- Stiffens the deck of a drone around its battery hatch, so that the hood's foam seal is pressed evenly. It goes under the deck.
- Datum: the hatch's centre, x across, y along.
- The deck is 1.8 mm ASA with an opening of 140 × 176 mm, which must stay free for the batteries.
- The hood's flange above measures 168 × 220 mm. The foam is 8 mm wide, with its outer edge at x = ±82 and y = ±108, and is squeezed from 3 to 2 mm. Its corners have an outer radius of 36 mm, so that it passes inside the screws.
- Four M4 hand screws pass the deck at (±76, ±102) through 5.4 mm holes. Under each stands a 10 mm post whose top lies 3 mm below the deck.
- Switch nuts begin at x = 107 and a vent's nut at y = -137.
- One per craft, 40 a year.

Bare ASA would bow between screws that stand 204 mm apart, and the foam would leak at mid-span. An aluminium strip under it helps a great deal: for the same width, 70 GPa × 3³ against 2.2 GPa × 1.8³ is nearly 150 times as stiff.

The posts leave 3 mm, so the ring is 3 mm sheet and fills the gap. The hand screws then clamp deck and ring solidly on the posts.

The outline repeats the flange, 168 by 220 mm, with a band 8 mm wide. Along the sides it backs 6 mm of the foam's 8. In the corners, where the foam passes inside the screws, it backs only about 2 mm, and the deck carries the other 6 mm as a short lip close to the screw. The inner corners have a radius of 20 mm against 9 mm outside, which widens the band there and gives each 10 mm post a full seat around its hole.

Laser cutting suits a flat ring at 40 a year. The four 5.4 mm holes are drilled afterwards, and the piece is anodised and bonded to the deck.

The model, in FreeCAD:

```python
"""Hatch ring. Stiffens the deck under the hood's gasket"""

import FreeCAD as App
import Part
from FreeCAD import Vector


def corners(x, y):
    return [(x, -y), (x, y), (-x, y), (-x, -y)]


RING_T = 3
POST_HOLE = 5.4
HOOD_SCREWS = corners(76, 102)
HOOD_FLANGE = (168, 220, 9)


def rounded_plate(x, y, r):
    plate = Part.makeBox(x, y, RING_T, Vector(-x / 2, -y / 2, 0))
    upright = [e for e in plate.Edges if e.BoundBox.ZLength > RING_T / 2]
    return plate.makeFillet(r, upright)


nut_ring = rounded_plate(*HOOD_FLANGE)
nut_ring = nut_ring.cut(rounded_plate(HOOD_FLANGE[0] - 16, HOOD_FLANGE[1] - 16, 20))
for x, y in HOOD_SCREWS:
    nut_ring = nut_ring.cut(Part.makeCylinder(POST_HOLE / 2, RING_T + 2, Vector(x, y, -1)))

result = nut_ring
Part.show(result)
```
